- Swing arm and gear housing of a floor robot's right drive wheel; 60,000 a year.
- Datum: pivot axis, x to the axle, y down, z outboard; z 0 is the motor's face.
- Motor: 24.4 diameter, inboard, on the pivot; boss 6.4 × 1.5; M3 holes at y ±8.5.
- Gears turn on 2 mm pins at x 10, 23.8 and 39.7, between z 2.3 and 12.4; largest diameter 26, on the axle.
- Axle: 5 mm, at x 56.1, in a bronze bush 8 × 6 centred at z -1.4. The lid closes the housing at z 13 and holds a second bush at z 14.6.
- Chassis: a 27.3 bearing seat at z -7.4 to -4; an outboard wall, at z 15.5 up to x 11 and at z 20 from x 15 on; a stop for the raised arm at x -15.4, y -21.6 to -24.6; a drop switch, whose lever the hanging arm presses (with the arm raised, its tip is at x -3.2, y -25.5 to -29.6, and reaches out to z 4.2).
- A spring pulls 16 N toward +x at x -3.7, y -28.1.
- Tyre: face at z -1.5; up to 17 N at z -10. Its hub has a 15 mm recess round the axle, down to z -5.8. Swing 26.5°.
- Hair and dust outside, grease inside.

One piece has to be bearing, gearbox and lever, so I mould it in PC-ABS as an open tray, parted at its rim at z 13. The floor is 1.8 mm and the walls are about 1.7, with 1 degree of draft.

The tyre hangs outside the two bushes, so the inner one carries 17 × 24.6 / 16 = 26 N. It stands on a shoulder in an 11.6 mm boss, which sets its depth. The pivot journal is a 27 mm sleeve round the motor, which leaves about 1.15 mm of wall over the can and lets the motor turn about its own axis.

Gear pins press into blind seats 3 mm deep, on raised bosses that reach into the gears. A 3 mm horn rises to the spring. Behind it, a block as wide as the case meets the chassis stop, so the thin horn, whose edge is flush with it, doesn't take the blow alone. Three screw bosses run into the wall at full width, and two pegs locate the lid.

The model, in CadQuery:

```python
"""Right arm case."""

import math
import cadquery as cq

WALL = 2.0
THIN = 1.6
DRAFT = 1.0
SLIM = 0.6
ROOT = 0.8
PLAY = 0.2
LIGHT_PRESS, LEAD_IN = 0.03, 0.3  # for bushes and bearings, which a shoulder locates: 0.4 % of strain at most in the boss
SMALL, MEDIUM, LARGE = 2.2, 2.5, 2.9  # thread-forming screws
PILOT = {SMALL: 1.75, MEDIUM: 2.0, LARGE: 2.3}
BOSS = {SMALL: 4.6, MEDIUM: 5.2, LARGE: 6.2}
BELLY_Z = 10.0
PINION_M = 0.5
PINION_Z = 10
WHEEL_STAGES = [(PINION_M, PINION_Z, 30), (0.6, 12, 34), (0.6, 13, 40), (0.8, 10, 31)]
PIN_SEAT = 1.98
PIN_FLOOR = 0.6
THRUST_D = 4.0
PIN_BOSS = 1.5  # a pin's boss reaches so far into its gear, for a seat 3 deep
DOWEL_D = 2.4  # moulded pegs that set each lid on its case
SMALL_FACE = (3.0, 17.0, 6.4, 1.5, 2.0)


def polar(r, angle, about=(0, 0)):
    return (about[0] + r * math.cos(math.radians(angle)), about[1] + r * math.sin(math.radians(angle)))


def tan(angle):
    return math.tan(math.radians(angle))


def train(stages, angles, start=(0, 0)):
    """The centres of a gear train's shafts, each stage running off at its angle."""
    centres = [start]
    for (module, driving, driven), angle in zip(stages, angles):
        centres.append(polar(module * (driving + driven) / 2, angle, centres[-1]))
    return centres


TYRE_D = 65.0
AXLE_X = -9.0
ARM_Y = 115.5
ARM_RISE = 2.5
WHEEL_SHAFTS = train(WHEEL_STAGES, [0] * 4)
ARM_L = WHEEL_SHAFTS[-1][0]
PIVOT_X, PIVOT_Z = polar(ARM_L, -ARM_RISE, (AXLE_X, TYRE_D / 2))
ARM_FLOOR = 1.8
ARM_DEPTH = 13.0
ARM_ROUNDS = [(0, 0, 14.3), (*WHEEL_SHAFTS[1], 11.3), (*WHEEL_SHAFTS[3], 15.4), (*WHEEL_SHAFTS[4], 15.3)]
ARM_LUGS, ARM_DOWELS = [(21, 15.1), (49, 17.6), (40, -17.6)], [(30, -15.9), (62, 16.0)]
LUG_WEB = 2.5  # how far each screw boss is drawn out into the case's wall
SLEEVE_D = 27.0
AXLE_D = 4.95
INNER_BUSH_Z = -4.4  # the shoulder that the main bush stands on
WELL_FRONT = 63.0
WELL_IN = 111.5
HORN_T = 3.0
SPRING_Z = 58.0
HORN_EYE_X = 52.0
WHEEL_MOTOR = (24.4, 30.8)  # 370 size


def wrap(*rounds):
    """The outline of a band laid round circles (x, y, r), which are listed anticlockwise."""
    ways = [
        math.degrees(math.atan2(b[1] - a[1], b[0] - a[0]) - math.acos((a[2] - b[2]) / math.dist(a[:2], b[:2])))
        for a, b in zip(rounds, (*rounds[1:], rounds[0]))
    ]
    outline = cq.Workplane("XY").moveTo(*polar(rounds[0][2], ways[-1], rounds[0]))
    for k, a in enumerate(rounds):
        b, come = rounds[(k + 1) % len(rounds)], ways[k - 1]
        middle = come + (ways[k] - come) % 360 / 2
        outline = (
            outline
            .threePointArc(polar(a[2], middle, a), polar(a[2], ways[k], a))
            .lineTo(*polar(b[2], ways[k], b))
        )
    return outline.close()


def prism(outline, z0, z1, draft=0):
    """A solid that has the outline at z0 and narrows by the draft toward z1."""
    solid = outline.extrude(abs(z1 - z0), taper=draft)
    if z1 < z0:
        solid = solid.mirror("XY")
    return solid.translate((0, 0, z0))


def rods(d, centres, z0, z1, draft=0):
    """Round solids of diameter d at z0; a negative draft widens them toward z1."""
    tall = abs(z1 - z0)
    (low, r_low), (_, r_high) = sorted([(z0, d / 2), (z1, d / 2 - tall * tan(draft))])
    solids = []
    for x, y in centres:
        foot = cq.Vector(x, y, low)
        if draft:
            solids.append(cq.Solid.makeCone(r_low, r_high, tall, foot))
        else:
            solids.append(cq.Solid.makeCylinder(d / 2, tall, foot))
    return cq.Workplane(obj=cq.Compound.makeCompound(solids))


def mouths(d, centres, z, way):
    """Lead-in chamfers for holes of diameter d that open at z and run that way, 1 or -1."""
    return rods(d + 2 * LEAD_IN, centres, z, z + way * (LEAD_IN + 0.1), 45)


ORIGIN = [(0, 0)]


def motor_holes(at, face=SMALL_FACE, angle=90):
    return [polar(s * face[1] / 2, angle, at) for s in (1, -1)]


def on_arm(x, z):
    """A point of the raised arm's side view, in the arm's own coordinates."""
    c, s = polar(1, 180 - ARM_RISE)
    dx, dz = x - PIVOT_X, z - PIVOT_Z
    return (dx * c + dz * s, dx * s - dz * c)


def arm_ends(z1, grow=0):
    """The arm's motor end and its gear end, from the rim down to z1."""
    pivot, first, third, axle = [(x, y, r + grow) for x, y, r in ARM_ROUNDS]
    motor_end = rods(2 * pivot[2], ORIGIN, ARM_DEPTH, z1, DRAFT)
    gear_end = prism(wrap(first, third), ARM_DEPTH, z1, DRAFT).union(prism(wrap(third, axle), ARM_DEPTH, z1, DRAFT))
    return motor_end, gear_end


def horn_face():
    """Where the horn meets the chassis stop, in the robot's x, which runs forward."""
    return WELL_FRONT + (SPRING_Z - 7 - BELLY_Z) * tan(SLIM)


def make_left_arm_case():
    pins, axle = WHEEL_SHAFTS[1:4], WHEEL_SHAFTS[4:]
    nose, eye, boss_r = horn_face() - 3, on_arm(HORN_EYE_X, SPRING_Z), BOSS[SMALL] / 2 + 0.1

    motor_end, gear_end = arm_ends(0)
    horn = wrap((0, 0, 9), (*eye, 3.5), (*on_arm(nose, SPRING_Z), 3), (*on_arm(nose, SPRING_Z - 7), 3))
    part = (
        motor_end
        .union(gear_end)
        .union(prism(horn, ARM_DEPTH, ARM_DEPTH - HORN_T))  # spring horn
        .union(rods(11.6, axle, 0, INNER_BUSH_Z - 0.9, DRAFT))
    )

    # the roots of the axle's boss and of the horn
    boss_root = cq.NearestToPointSelector((*axle[0], 0))
    horn_root = cq.NearestToPointSelector((*polar(ARM_ROUNDS[0][2], 107), ARM_DEPTH - HORN_T))
    part = part.edges(boss_root + horn_root).fillet(ROOT)

    # screw bosses
    for x, y in ARM_LUGS:
        lug = wrap((x, y, boss_r), (x, y - math.copysign(LUG_WEB, y), boss_r))
        part = part.union(prism(lug, ARM_DEPTH, ARM_DEPTH - 7, DRAFT))

    # pegs with pointed tips, which stand on the case's rim
    part = (
        part
        .union(rods(DOWEL_D + 2, ARM_DOWELS, ARM_DEPTH, ARM_DEPTH - WALL, DRAFT))
        .union(rods(DOWEL_D, ARM_DOWELS, ARM_DEPTH, ARM_DEPTH + THIN))
        .union(rods(DOWEL_D, ARM_DOWELS, ARM_DEPTH + THIN, ARM_DEPTH + THIN + 1.2, 25))
    )

    # a block as wide as the case is the up stop, and meets the drop switch's lever when the arm hangs
    block = [on_arm(nose + 1.5, SPRING_Z - below) for below in (4, 7)]
    stop = wrap((*block[0], 1.5), (*block[1], 1.5))
    rib = wrap((*block[1], 1.1), (*on_arm(PIVOT_X + 7, PIVOT_Z + 11), 1.1))
    part = (
        part
        .union(prism(stop, ARM_DEPTH - HORN_T, 0, SLIM))
        .union(prism(rib, ARM_DEPTH - HORN_T, 0, SLIM))
        .union(rods(2 * ARM_ROUNDS[0][2] - 0.5, ORIGIN, 0, WELL_IN - ARM_Y + 0.3, DRAFT))
        .union(rods(SLEEVE_D, ORIGIN, WELL_IN - ARM_Y + 0.3, WELL_IN - ARM_Y - 2.6))
    )

    motor_room, gear_room = arm_ends(ARM_FLOOR, -THIN - 0.1)
    part = (
        part
        .cut(motor_room.faces("<Z").edges().fillet(ROOT))
        .cut(gear_room.faces("<Z").edges().fillet(ROOT))
    )

    pin_top = ARM_FLOOR + 0.3 + PIN_BOSS
    part = part.union(rods(THRUST_D, pins, pin_top, ARM_FLOOR, -DRAFT))

    # the can's 0.5 chamfer clears the round but for 0.04 at its inner edge
    can = rods(WHEEL_MOTOR[0] + 0.1, ORIGIN, 0, -8, -DRAFT)
    part = part.cut(can.faces(">Z").edges().fillet(ROOT))

    # the holes for the motor's boss and its two screws, and the pins' seats
    part = (
        part
        .cut(rods(SMALL_FACE[2] + PLAY, ORIGIN, -1, 3))
        .cut(rods(SMALL_FACE[0] + 0.4, motor_holes((0, 0)), -1, 3))
        .cut(rods(PIN_SEAT, pins, PIN_FLOOR, 5))
        .cut(mouths(PIN_SEAT, pins, pin_top, -1))
    )

    # the main bush's seat: a straight band that grips, then draft and a lead-in
    bush_d = 8 - LIGHT_PRESS
    part = (
        part
        .cut(rods(bush_d, axle, INNER_BUSH_Z, INNER_BUSH_Z + 2.8))
        .cut(rods(bush_d, axle, INNER_BUSH_Z + 2.8, ARM_FLOOR, -SLIM))
        .cut(mouths(bush_d, axle, ARM_FLOOR, -1))
        .cut(rods(AXLE_D + 0.6, axle, -8, 0))
    )

    # drafted holes for thread-forming screws, and the spring's eye
    return (
        part
        .cut(rods(PILOT[SMALL] + 0.1, ARM_LUGS, ARM_DEPTH, ARM_DEPTH - 7, 0.7))
        .cut(rods(2.6, [eye], 0, ARM_DEPTH))
    )


result = make_left_arm_case().mirror("XZ")
```
